When a robot turns too far about its base, a steel pin under its turret runs into a fixed steel block, and this part softens the blow. The pin is 23.97 mm thick and stands 36 mm out of the turret's face before it ends in a 30 mm head; the block strikes from either side, over the last 11 mm before the head, and in a crash up to 40 kN passes before the pin bends. Nothing may reach further than 20 mm from the pin's axis, or the robot loses working range. Allow for grease, metal dust and 300 pieces a year.

The blow comes from either side, so a plain round sleeve serves, whichever way round it is fitted. I turn it from polyurethane rod (TPU) of 95 Shore A, which stands grease and abrasion; at 300 a year a mould is not worth its cost.

The outside is 38 mm, 1 mm inside the limit on radius. That leaves 4 mm of rubber proud of the pin's 30 mm head, which the block must squeeze before it meets steel. In a real crash the rubber is used up and the pin takes the rest.

The bore is 23.7 mm, 0.27 mm under the pin, so the sleeve grips without glue. At 36 mm long it fills the space between turret and head and cannot creep off. Eight grooves, 1.5 mm wide and 1 mm deep, run round the outside.

CAD program (build123d, mm):

```python
"""J1 buffer."""

from build123d import *

LEAD_IN = 0.5
J1_BUFFER = (38, 36)
J1_PIN = (24, 30)


def turned(profile, plane=Plane.XY, mode=Mode.ADD):
    """Revolves (radius, z) points about the normal of plane."""
    section = Plane(plane.origin, x_dir=plane.x_dir, z_dir=-plane.y_dir)
    return revolve(Face(Wire.make_polygon([section.from_local_coords(p) for p in profile])), Axis(plane.origin, plane.z_dir), mode=mode)


def sleeve(bore, outside, z0, z1, plane=Plane.XY, mode=Mode.ADD):
    return turned([(bore / 2, z0), (outside / 2, z0), (outside / 2, z1), (bore / 2, z1)], plane, mode)


def chamfered(points, size=LEAD_IN):
    """A profile with its outer corners broken."""
    out = []
    for a, b, c in zip(points[-1:] + points[:-1], points, points[1:] + points[:1]):
        u, v = Vector(b) - Vector(a), Vector(c) - Vector(b)
        s = min(size, u.length / 2.5, v.length / 2.5)
        convex = u.cross(v).Z > 0.9 * u.length * v.length and b[0] > 0
        out += [tuple(Vector(b) - u.normalized() * s)[:2], tuple(Vector(b) + v.normalized() * s)[:2]] if convex else [b]
    return out


def stepped(outside, inside, size=LEAD_IN):
    """A profile from (diameter, from z, to z) steps, outside and inside; no inside steps: solid."""
    out = [(d / 2, z) for d, *ends in outside for z in ends]
    back = [(d / 2, z) for d, *ends in inside or [(0, outside[0][1], outside[-1][2])] for z in ends]
    return chamfered(out + back[::-1], size)


BUFFER_GROOVE, BUFFER_GROOVES = (1.5, 1), [5 + 3.5 * k for k in range(8)]
J1_BUFFER_PROFILE = stepped([(J1_BUFFER[0], 0, J1_BUFFER[1])], [(J1_PIN[0] - 0.3, 0, J1_BUFFER[1])])

with BuildPart() as buffer:
    turned(J1_BUFFER_PROFILE)
    for z in BUFFER_GROOVES:
        sleeve(J1_BUFFER[0] - 2 * BUFFER_GROOVE[1], J1_BUFFER[0] + 2, z, z + BUFFER_GROOVE[0], mode=Mode.SUBTRACT)

result = buffer.part
```
